A drone stands on two legs, each a straight member between a fitting on the skid and a socket under the body; 500 are needed a year. Measured from the floor of the lower fitting, the socket's floor is at 388 mm, 3 mm pins cross at 4 and 369 mm, both parallel to the skid, and the seats are bores of 25.05 mm, 20 mm deep below and 28 mm deep above. The leg leans 18 degrees outward, and a landing pushes the skid up with 150 N at a point 15 mm below the lower floor. Mass counts, the frame is sold as carbon, and the ground may be damp.

The leg is loaded mostly in bending. From the socket's mouth to the skid is 375 mm along the leg, or 116 mm sideways at 18 degrees, so 150 N gives 17.4 N m. A tube of 25 mm with a 1 mm wall sees 40 MPa from that, which phenolic laminate bears. It is not stiff, though: at 7 GPa the foot moves out by about 26 mm, as the load gains lever while the leg bends, and the stress rises to 49 MPa. Nor is it the carbon that the frame is sold as. So the tube is of carbon fibre, in the same size: at about 60 GPa along the leg, the foot moves only about 2.5 mm, and the stress stays near 41 MPa, which carbon fibre bears easily. It is a wrapped tube, with fibres both along and round it, as one with lengthwise fibres alone could split at the pins and under the clamps. Damp carbon corrodes bare aluminium, so the designer of the two aluminium fittings is asked to have them anodised, seats included.

The tube is sawn from stock and sanded to fit its seats. At 387.5 mm it stops on the lower floor and stands 0.5 mm clear of the upper one, so the saw cut need not be exact.

Both 3 mm holes are measured from the lower end and drilled in one plane, so the pins set length and angle. They run parallel to the skid, which puts them at the neutral axis when the leg bends outward. The lower hole leaves only 2.5 mm to the tube's end, so the clamp must share the load there.

The part in CadQuery (millimetres):

```python
"""Leg tube, of wrapped carbon fibre."""

import cadquery as cq

TUBE_D = 25
SKID_D = 16
TUBE_WALL = 1
TUBE_END_ROOM = 0.5  # the tube stops on the lower fitting's floor; its upper end stands clear of the socket's floor, so the pin there sets the length
CROSS_PIN_D = 3
LEG_L = 400
LEG_SEAT = 5
LEG_PIN_DROP = 24
TEE_SEAT = 15
TEE_PIN_Z = 19
LEG_SPAN = LEG_L + SKID_D / 2
LEG_TUBE_L = LEG_SPAN - TEE_SEAT - LEG_SEAT - TUBE_END_ROOM
LEG_TUBE_PINS = (TEE_PIN_Z - TEE_SEAT, LEG_SPAN - LEG_PIN_DROP - TEE_SEAT)
diameter = TUBE_D
length = LEG_TUBE_L
pins = LEG_TUBE_PINS

stock = (
    cq.Workplane("XY")
    .circle(diameter / 2)
    .circle(diameter / 2 - TUBE_WALL)
    .extrude(length)
)
cross_pins = (
    cq.Workplane("YZ")
    .pushPoints([(0, z) for z in pins])
    .circle(CROSS_PIN_D / 2)
    .extrude(diameter, both=True)
)

result = stock.cut(cross_pins)
```
